A motor's twelve winding ends must be joined on one ring-shaped circuit board, which also holds its sensors. All positions are from the motor's axis. The wires, up to 0.76 mm thick, stand at radius 34.7 mm, 20° either side of 0, 60, 120, 180, 240 and 300°. Insulator posts carry the board near radii 30.5 and 39.7 mm. At 120 and 180° a key, 1.9 mm wide, rises between radii 39.3 and 40 mm and is 1.4 mm high.

The board ends up on a resin ring of 59.6 mm bore and 81 mm outside. A rotor with 20 magnet poles, 58.7 mm across, turns within it. Three magnetic sensors, with three 0.4 mm square legs at 1.27 mm, must hang below near the magnets and give signals 120 electrical degrees apart. A temperature bead with two 0.3 mm legs at 1.5 mm hangs between coils at 270°, radius 35.5 mm. Volume is 3,000 a year.

FR4, 1.6 mm thick, is stiff enough on its posts and stands 0.2 mm above the keys. The ring is 80 mm outside, within the resin's edge, and 61 mm inside, which clears the rotor by 1.15 mm all round.

Two notches in the rim, 2 mm wide and 1 mm deep, take the keys with 0.05 mm a side. For a centred board that is 0.07°, or 0.7 electrical degrees.

The sensors sit at radius 32 mm, as near the magnets as the inner edge allows with 1.1 mm of board beside their holes. At 60, 90 and 120° they are 300 electrical degrees apart. The middle one is turned to face outward, which inverts it and makes the spacing 120.

Wire holes are 1.1 mm, so twelve ends can be threaded at once; sensor legs get 0.75 mm and the bead's 0.6 mm. Five small bites in the rim at −21° are left from the break-off tab of the production panel.

CAD program (CadQuery, mm):

```python
"""Connection board."""

import math

import cadquery as cq

TEETH = 18
TOOTH_PITCH = 360 / TEETH
BOARD_KEY_ANGLES = (120, 180)  # two keys place and clock the board, and with it the Hall sensors
SENSES = (1, -1, 1)  # the middle coil of a group is wound in reverse
GROUPS = TEETH // len(SENSES)
GROUP_PITCH = 360 / GROUPS
BOARD_D, BOARD_BORE, BOARD_T = 80, 61, 1.6
JOINT_R = 34.7
JOINT_HOLE = 1.1
STAR_ANGLES = [GROUP_PITCH * g - TOOTH_PITCH for g in range(GROUPS)]
PHASE_ANGLES = [GROUP_PITCH * g + TOOTH_PITCH for g in range(GROUPS)]
TAB_ANGLE, TAB_HOLES, TAB_HOLE_D, TAB_STEP = -21, 5, 0.6, 1.6  # what is left of the panel's break-off tab; the step in degrees
NOTCH_W, NOTCH_DEPTH, NOTCH_CORNER = 2, 1, 0.5  # in the rim, for the insulators' keys
HALL_R, HALL_STEP = 32, 30  # 300 electrical degrees apart; the middle one faces outward, which makes it 120
HALL_ANGLES = [GROUP_PITCH + HALL_STEP * k for k in range(3)]  # the first over the middle of a group: neutral timing both ways
HALL_PITCH = 1.27
HALL_HOLE = 0.75
NTC_R, NTC_ANGLE = 35.5, -90  # the bead hangs between the end turns of two phases
NTC_PITCH = 1.5
NTC_HOLE = 0.6


def at_polar(r, angle, side=0):
    """A point at that radius and angle, moved sideways along the tangent."""
    a = math.radians(angle)
    return (r * math.cos(a) - side * math.sin(a), r * math.sin(a) + side * math.cos(a))


HALL_POINTS = [at_polar(HALL_R, angle, HALL_PITCH * k) for angle in HALL_ANGLES for k in (-1, 0, 1)]
NTC_POINTS = [at_polar(NTC_R + side * NTC_PITCH / 2, NTC_ANGLE) for side in (-1, 1)]
JOINT_POINTS = [at_polar(JOINT_R, angle) for pair in zip(STAR_ANGLES, PHASE_ANGLES) for angle in pair]
TAB_POINTS = [at_polar(BOARD_D / 2, TAB_ANGLE + TAB_STEP * (k - TAB_HOLES // 2)) for k in range(TAB_HOLES)]

board = (
    cq.Workplane("XY")
    .circle(BOARD_D / 2)
    .circle(BOARD_BORE / 2)
    .extrude(BOARD_T)
    .pushPoints(TAB_POINTS)
    .circle(TAB_HOLE_D / 2)
    .cutThruAll()
    .pushPoints(JOINT_POINTS)
    .circle(JOINT_HOLE / 2)
    .cutThruAll()
    .pushPoints(HALL_POINTS)
    .circle(HALL_HOLE / 2)
    .cutThruAll()
    .pushPoints(NTC_POINTS)
    .circle(NTC_HOLE / 2)
    .cutThruAll()
)

notch = (
    cq.Workplane("XY")
    .center(BOARD_D / 2, 0)
    .rect(2 * NOTCH_DEPTH, NOTCH_W)
    .extrude(BOARD_T)
    .edges("|Z")
    .fillet(NOTCH_CORNER)
)
for angle in BOARD_KEY_ANGLES:
    board = board.cut(notch.rotate((0, 0, 0), (0, 0, 1), angle))

result = board
```
